Between a robot's forearm and the reducer that rolls it sits this turning piece. Distances run rearward from its front face, on the roll axis, in mm.

- Forearm, at 0: Ø178 face, cut flat 66 from the axis on the side without screws; six M6 at (±21, ±77) and (−77, ±21); a Ø8 dowel at (0, 77) and a Ø8 diamond pin at (0, −77).
- Reducer output, at 130: Ø104 pilot, 4 long; eight M6 on Ø84, put in from the front.
- A steel seal ring, bore Ø117, 16 long, is pressed on from 113.
- The fixed elbow, Ø182, begins at 114; the larger body must stop before it.
- A Ø35 cable tube is pressed in on the axis at the reducer. Four leads fan out ahead of it.
- Two M6 on top for the user's fittings, 19 from the front, 20 apart, 109 above the axis.
- A reamed Ø4 hole on top, 105 from the front, 6 deep, for the pin of the gauge that sets the roll to zero.
- A place on the side for the rating plate.
- Loads: 281 N m twist; bending 560 N m in work, 980 N m in an emergency stop.
- Light. 300 a year.

The piece has to be wide at the front, narrow at the back and hollow between, because the leads spread out inside it. The room is larger than its mouth: Ø160 behind a Ø98 opening. A core forms that easily, while boring it from solid would mean a deep undercut. So it is sand-cast in A356 and milled from both ends.

The narrow mouth leaves a thick front flange for the six M6 threads, 15 mm deep. At 9 kN a screw they pass 6 × 9 × 0.15 × 80 = 650 N m by friction, over twice the peak twist.

The shell is 9 to 11 mm thick. Bending has to step inward from it to the Ø117 neck, so the back wall there is 20 mm. The web on the reducer is 23 mm and takes the eight screws and the tube. The large diameter ends at 113 mm, 1 mm short of the fixed elbow.

The top pad is cast on and tapped. A second small pad is cast on the side.

The model, in build123d:

```python
"""Forearm root. Y runs rearward along the roll axis, J4, from the wrist centre, so that the front face lies at y = 565; Z is up."""

import math
from functools import cache
from typing import NamedTuple
from build123d import *

class Holes(NamedTuple):
    """Like holes in a face that looks along way. Places are (y, z) on an X face, (x, z) on a Y face and (x, y) on a Z face."""
    way: str
    level: float
    at: list
    d: float
    depth: float
    kind: str = "through"  # through, blind, flat, tap, tap through, ream, ream through
    sink: tuple = ()  # counterbore: diameter, depth
    drilled: float = 0  # where the drill goes on past a thread


class Bore(NamedTuple):
    """A stepped seat. Each step is (diameter, depth), with a third number, the lead-in chamfer of its mouth, where it is a fit."""
    way: str
    level: float
    at: tuple
    steps: tuple


class Reducer(NamedTuple):
    """Along its own z from the seat of the case toward the output."""
    name: str
    start: float
    steps: tuple  # of the case: diameter, end
    output: tuple  # diameter, end, start, bore
    shaft: tuple  # of the input: diameter, end
    case_ring: tuple  # bolt circle, count, screw
    out_ring: tuple  # bolt circle, count, screw, depth
    grams: tuple  # case, output, input


def ring(pcd, count, start=None, at=(0, 0)):
    """Even places on a circle, straddling the first axis unless a start angle is given."""
    turns = [math.radians((180 / count if start is None else start) + 360 * k / count) for k in range(count)]
    return [(at[0] + pcd / 2 * math.cos(t), at[1] + pcd / 2 * math.sin(t)) for t in turns]


def oblong(a0, a1, b0, b1, radius=0):
    return [(a0, b0, radius), (a1, b0, radius), (a1, b1, radius), (a0, b1, radius)]


def paired(points):
    return [(a, side * b) for a, b in points for side in (1, -1)]


WAYS = {"+X": (1, 0, 0), "-X": (-1, 0, 0), "+Y": (0, 1, 0), "-Y": (0, -1, 0), "+Z": (0, 0, 1), "-Z": (0, 0, -1)}
PITCH = {3: 0.5, 4: 0.7, 5: 0.8, 6: 1, 8: 1.25, 10: 1.5, 12: 1.75, 16: 2, 30: 2}
TAP_DRILL = {3: 2.5, 4: 3.3, 5: 4.2, 6: 5, 8: 6.8, 10: 8.5, 12: 10.2, 16: 14}
CLEAR = {3: 3.4, 4: 4.5, 5: 5.5, 6: 6.6, 8: 9, 10: 11, 12: 13.5, 16: 18, 24: 26}
DRAFT = 1.5
LEAD = 0.5
TIGHT = 0.09
FOREARM = 920
AXIS = (0, 0)
SW4 = Reducer("hollow strain wave reducer size 32, 50:1, with crossed roller bearing", -14, ((110, 0), (142, 18)), (104, 40, 2, 36), (45, 36), (130, 8, 5), (84, 8, 6, 15), (1500, 1400, 450))
ZERO_HOLE = (4, 6)  # one each side of a joint: a two-pin gauge enters both with the arm upright, the elbow square and the wrist straight
BARREL_R = 91
BARREL_FRONT = -241
J4_SEAT_Y = -185
SEAL_RING = (117, 16)
J4_TUBE = 35
ROOT_REAR, ROOT_FRONT, ROOT_WEB, ROOT_MOUTH = FOREARM + BARREL_FRONT - 1, 565, 672, 98
ROOT_BACK_WALL = 20  # it carries the forearm's moment in to the neck on the J4 reducer
J4_OUT_Y = FOREARM + J4_SEAT_Y - SW4.output[1]
COLLAR_R = 89
ROOT_PAD = (568, 600, 109)
ROOT_PAD_TAPS = Holes("+Z", ROOT_PAD[2], [(x, sum(ROOT_PAD[:2]) / 2) for x in (-10, 10)], 6, 12, "tap")
ROOT_SCREWS = paired([(-21, 77), (21, 77), (-77, 21)])
COLLAR_DOWEL = (8, 20)
COLLAR_DOWELS = paired([(0, 77)])
ROOT_SEAT = Bore("+Y", J4_OUT_Y + 4, AXIS, ((SW4.output[0], 4, LEAD), (J4_TUBE, 27)))
ROOT_HOLES = Holes("-Y", ROOT_WEB, ring(*SW4.out_ring[:2]), CLEAR[6], J4_OUT_Y - ROOT_WEB)
ROOT_TAPS = Holes("-Y", ROOT_FRONT, ROOT_SCREWS, 6, 15, "tap")
ROOT_DOWEL, FOREARM_DOWEL = (Holes(way, ROOT_FRONT, COLLAR_DOWELS, COLLAR_DOWEL[0], depth, "ream") for way, depth in (("-Y", 10), ("+Y", 11)))
ROOT_ZERO = Holes("+Z", BARREL_R, [(0, ROOT_REAR - 8)], *ZERO_HOLE, "ream")


def spot(way, level, at=AXIS):
    return {"X": (level, at[0], at[1]), "Y": (at[0], level, at[1]), "Z": (at[0], at[1], level)}[way[1]]


def facing(way, level, at=AXIS):
    """The plane at that place whose z looks along way."""
    return Plane(spot(way, level, at), x_dir=(0, 1, 0) if way[1] == "X" else (1, 0, 0), z_dir=WAYS[way])


def shape(way, level, corners):
    """A flat outline that looks along way; a third number rounds a corner."""
    points, turns = [Vector(spot(way, level, c)) for c in corners], []
    for k, (p, c) in enumerate(zip(points, corners)):
        if len(c) > 2 and c[2]:
            a, b = (points[k - 1] - p).normalized(), (points[(k + 1) % len(points)] - p).normalized()
            half = math.acos(a.dot(b)) / 2
            turns.append((p + a * (c[2] / math.tan(half)), p + (a + b).normalized() * (c[2] / math.sin(half) - c[2]), p + b * (c[2] / math.tan(half))))
        else:
            turns.append((p,))
    edges = []
    for turn, after in zip(turns, turns[1:] + turns[:1]):
        if len(turn) > 1:
            edges.append(Edge.make_three_point_arc(*turn))
        if (after[0] - turn[-1]).length > 1e-6:
            edges.append(Edge.make_line(turn[-1], after[0]))
    face = Face(Wire(edges))
    return face if face.normal_at().dot(Vector(WAYS[way])) > 0 else -face


def half_section(points):
    """(radius, z) corners, to revolve about z."""
    return shape("+Y", 0, points)


def spun(points, way="+Z", level=0, at=AXIS):
    """A round body from (radius, height) corners, heights along way."""
    return facing(way, level, at).location * Solid.revolve(half_section(points), 360, Axis.Z)


def drafted(axis, parting, corners, up, down, edge=0):
    """A block on the parting whose sides draw both ways, with its outer edges rounded."""
    with BuildPart() as block:
        for way, high in (("+" + axis, up), ("-" + axis, down)):
            if high:
                extrude(shape(way, parting, corners), high, taper=DRAFT)
        if edge:
            ends = block.edges().group_by(Axis((0, 0, 0), WAYS["+" + axis]))
            fillet((ends[-1] if up else []) + (ends[0] if down else []), edge)
    return block.part


def drill_depth(holes):
    if holes.kind == "tap":
        return holes.drilled or holes.depth + 3 * PITCH[holes.d]
    return holes.depth + (1 + 0.3 * holes.d) * (holes.kind == "ream")


def cutters(feature):
    """What a Holes or a Bore takes away."""
    if isinstance(feature, Bore):
        points, top = [(0, 0)], 0
        for d, depth, *lead in feature.steps:
            points += [(d / 2 + lead[0], -top), (d / 2, -top - lead[0])] if lead else [(d / 2, -top)]
            points, top = points + [(d / 2, -depth)], depth
        return [spun(points + [(0, -top)], feature.way, feature.level, feature.at)]
    r, end = feature.d / 2, drill_depth(feature)
    points = [(0, 0), (feature.sink[0] / 2, 0), (feature.sink[0] / 2, -feature.sink[1]), (r, -feature.sink[1])] if feature.sink else [(0, 0), (r, 0)]
    points += [(r, -feature.depth), *[(TAP_DRILL[feature.d] / 2, -z) for z in (feature.depth, end)]] if feature.kind == "tap" else [(r, -end)]
    tip = 0.6 * points[-1][0] * bool(feature.drilled)
    return [spun(points + [(0, -end - tip)], feature.way, feature.level, at) for at in feature.at]


def machine(*features):
    """Cuts seats and holes into the piece that is being built."""
    for feature in features:
        add(cutters(feature), mode=Mode.SUBTRACT)


ROOT_NECK = SEAL_RING[0] + TIGHT
ROOT_PROFILE = [(0, ROOT_FRONT), (COLLAR_R, ROOT_FRONT), (BARREL_R, ROOT_REAR - 2), (BARREL_R - 4, ROOT_REAR), (ROOT_NECK / 2, ROOT_REAR), (ROOT_NECK / 2, J4_OUT_Y + 3), (ROOT_NECK / 2 - 1, J4_OUT_Y + 4), (0, J4_OUT_Y + 4)]


@cache
def root_skin():
    with BuildPart() as skin:
        add(spun(ROOT_PROFILE, "+Y"))
        add(drafted("Z", 60, oblong(-21, 21, *ROOT_PAD[:2], 3), ROOT_PAD[2] - 60, 0, 2))
        add(drafted("Z", 0, oblong(70, 96, 574, 624, 3), 13, 13, 2))  # pad for the rating plate
    return skin.part


def root_room():
    return spun([(0, ROOT_FRONT - 10), (ROOT_MOUTH / 2, ROOT_FRONT - 10), (ROOT_MOUTH / 2, ROOT_FRONT + 10), (68, ROOT_FRONT + 22), (80, ROOT_FRONT + 26, 8), (80, ROOT_REAR - ROOT_BACK_WALL, 8), (56, ROOT_REAR - ROOT_BACK_WALL, 6), (51, ROOT_WEB, 2), (0, ROOT_WEB)], "+Y")


with BuildPart() as root:
    add(root_skin())
    add(root_room(), mode=Mode.SUBTRACT)
    machine(ROOT_SEAT, ROOT_HOLES, ROOT_TAPS, ROOT_DOWEL, ROOT_ZERO, ROOT_PAD_TAPS)

result = root.part
```
